An operator's tool drawer slides into the console of a machine. This is its visible front. The origin is the middle of the opening, on the cabinet's front face.

- Opening: 404 wide, 153 high. Leave an even gap of about 2 mm, and sit flush.
- The drawer's box, 350 wide, is open at the front and is welded to the back of this piece. It reaches from 69.5 to 14.5 mm below the middle.
- A snap-in recessed pull is fitted: hole 96 x 36, bezel 105 x 45, body 14 mm deep, for sheet of 1.5 mm. It must clear the box.
- A fixed wall stands 17 mm behind the front face, from the middle of the opening upward. The box passes below it.
- Pulled by hand, often with gloves on; no sharp edges within reach.
- Painted, indoors. 120 a year.

A flat sheet 400 mm wide would flex at the pull and show a raw edge when the drawer is open. I fold all four edges back instead, which makes a shallow tray of 400 x 149 mm and leaves 2 mm all round in the opening. The pull's barbs set the sheet at 1.5 mm. DC01 takes the 2 mm bends, the weld to the box, and paint.

The folded edges are 14 mm deep. That stiffens the front and turns its cut edges to the back, and it still leaves 3 mm to the fixed wall. The pull's body is just as deep.

When the drawer is open, a hand can reach the flanges' cut edges and the four corners, where the folds alone would leave a notch of 3.5 mm in the face. So the corners are welded shut and ground to a radius of 3.5 mm, the same as the outside of the bends, and the flanges' cut edges are rounded by 0.5 mm on both sides, all ahead of painting.

The 96 x 36 mm hole sits 9.5 mm above the middle. Its lower edge is then 8.5 mm below the middle, 6 mm over the top of the box, so the pull snaps in without touching it. The box closes against the flat back and needs no front of its own.

The model, in FreeCAD:

```python
"""Drawer front. Its visible face lies on z = 0; z points into the cabinet, and y points down."""

import FreeCAD as App
import Part
from FreeCAD import Vector

SKIN = 1.5
BEND_R = 2
EDGE_R = 0.5  # on the flanges' cut edges, which can be touched when the drawer is open
PULL_HOLE = (96, 36)
DRAWER_X, DRAWER_Z, DRAWER_PULL = (1110, 1510), (578, 727), (1310, 662)


def block(xs, ys, zs):
    return Part.makeBox(xs[1] - xs[0], ys[1] - ys[0], zs[1] - zs[0], Vector(xs[0], ys[0], zs[0]))


def pan(width, height, lip, t=SKIN, radius=BEND_R):
    """A folded tray about the origin, its outer face on z = 0. Its corners are welded shut and ground to the bends' radius."""
    bodies = []
    for inset in (0, t):
        body = block((inset - width / 2, width / 2 - inset), (inset - height / 2, height / 2 - inset), (inset, lip))
        edges = [e for e in body.Edges if e.CenterOfMass.z < lip - 0.01]  # all but the four at the open side
        bodies.append(body.makeFillet(radius + t - inset, edges))
    tray = bodies[0].cut(bodies[1])
    return tray.makeFillet(EDGE_R, [e for e in tray.Edges if e.CenterOfMass.z > lip - 0.01])


sheet = pan(DRAWER_X[1] - DRAWER_X[0], DRAWER_Z[1] - DRAWER_Z[0], 14)

width, height = PULL_HOLE
middle = sum(DRAWER_Z) / 2 - DRAWER_PULL[1]
hole = block((-width / 2, width / 2), (middle - height / 2, middle + height / 2), (0, SKIN))
hole = hole.makeFillet(1, [e for e in hole.Edges if abs(e.CenterOfMass.z - SKIN / 2) < 0.01])

result = sheet.cut(hole)
Part.show(result)
```
